A steering servo in a radio-controlled truck moves a crank through this link. Both ends snap onto 5.8 mm steel balls on 3 mm necks. From the centre of the servo's ball, the crank's ball lies 51.8 mm forward, 8.2 mm toward the truck's middle and 2.4 mm higher, so they are 52.5 mm apart. The servo's ball stud points sideways and the crank's points up. Over the full lock each joint swings by up to about 15 degrees, and a kerb strike puts about 30 N through the link with the wheels straight and up to 42 N near full lock, push or pull. The steering is trimmed at the transmitter. It works among dust and grit, must come off by hand, and 50,000 are used yearly.

Trim is set at the transmitter, so the link needs no adjustment and can be one moulding in place of two rod ends and a threaded bar. Unfilled nylon gives enough for the sockets to snap over the balls.

The eyes are 8.6 mm across and 3.2 mm thick, with 5.9 mm seats, and stand at a right angle because the studs do. One seat is simply stripped off its core. The other lies across the mould's draw, so its retaining lips are interrupted, each side open where the other is closed, and two slides can leave it.

The stem is 3.6 mm thick and tapers to 2.6 mm at each eye. A pull of 42 N is only 8 MPa in the taper. Push is the closer case: π² x 1,400 x 8.2 / 52.5² gives a buckling load of about 41 N in moist nylon. That covers a strike with the wheels straight but leaves nothing over near full lock, so it must be tested; a stem 4 mm thick would be the first remedy.

CAD program (build123d, mm):

```python
"""Servo link. One moulding along x, its two eyes at a right angle."""

from build123d import *

DRAFT = 1
SIDES = (1, -1)
BALL = 5.8
EYE_R = 4.3
EYE_T = 3.2
SERVO_LINK_L, SERVO_LINK_D, LIP_W = 52.5, 3.6, 4  # between its eyes
ABOUT_X = Plane.YZ
CUT = Mode.SUBTRACT


def outline(points, mode=Mode.ADD):
    """A closed outline in the open sketch."""
    with BuildLine() as line:
        FilletPolyline([p[:2] for p in points], radius=[p[2] if len(p) > 2 else 0 for p in points], close=True)
    face = Face(line.wire())
    add(face if face.normal_at().Z > 0 else -face, mode=mode)


def both_sides(half):
    """An outline that is symmetric about its first axis, from one half."""
    return [(a, -b, *r) for a, b, *r in half] + half[::-1]


def drawn(part, *heights, draft=DRAFT, mode=Mode.ADD):
    """Extrudes the last sketch by each height, its walls leaning in by the draft."""
    solids = []
    for face, plane in zip(part.pending_faces, part.pending_face_planes):
        for height in heights:
            prism = Solid.extrude(face, plane.z_dir * height)
            walls = [f for f in prism.faces() if abs(f.normal_at().dot(plane.z_dir)) < 1e-6]
            solids.append(prism.draft(walls, Plane(face.center(), z_dir=plane.z_dir * height), draft))
    part.pending_faces, part.pending_face_planes = [], []
    add(solids, mode=mode)


def revolved(profile, about=Plane.XY, mode=Mode.ADD):
    """Revolves an outline of (radius, height) about the plane's normal."""
    with BuildSketch(Plane(about.origin, about.x_dir, -about.y_dir)) as section:
        outline(profile)
    revolve(section.sketch, Axis(about.origin, about.z_dir), mode=mode)


def socket():
    """The seat of a 5.8 ball, open toward both z."""
    Sphere(BALL / 2 + 0.05, mode=CUT)
    revolved([(0, -3), (4.3, -3), (2.7, -1.4), (2.7, 1.4), (4.3, 3), (0, 3)], mode=CUT)


with BuildPart() as eye:
    with BuildSketch():
        Circle(EYE_R)
        outline(both_sides([(0, 3.9), (11, 1.2)]))
    drawn(eye, EYE_T / 2, -EYE_T / 2, draft=3)
    socket()
with BuildPart() as link:
    revolved([(0, 6), (1.3, 6), (SERVO_LINK_D / 2, 10), (SERVO_LINK_D / 2, SERVO_LINK_L - 10), (1.3, SERVO_LINK_L - 6), (0, SERVO_LINK_L - 6)], ABOUT_X)
    with Locations((0, 0, 0), Location((SERVO_LINK_L, 0, 0), (-90, 0, 180))):
        add(eye.part)
    for s, mode in zip(SIDES, (Mode.INTERSECT, CUT)):  # the second socket keeps two lips on each side, so that slides can leave it
        with BuildSketch(Plane((SERVO_LINK_L, 0, 0), x_dir=(1, 0, 0), z_dir=(0, s, 0))):
            Circle(BALL / 2 + 0.07)
            Rectangle(LIP_W, 2 * BALL, mode=mode)
        extrude(amount=EYE_T, mode=CUT)

result = link.part
```
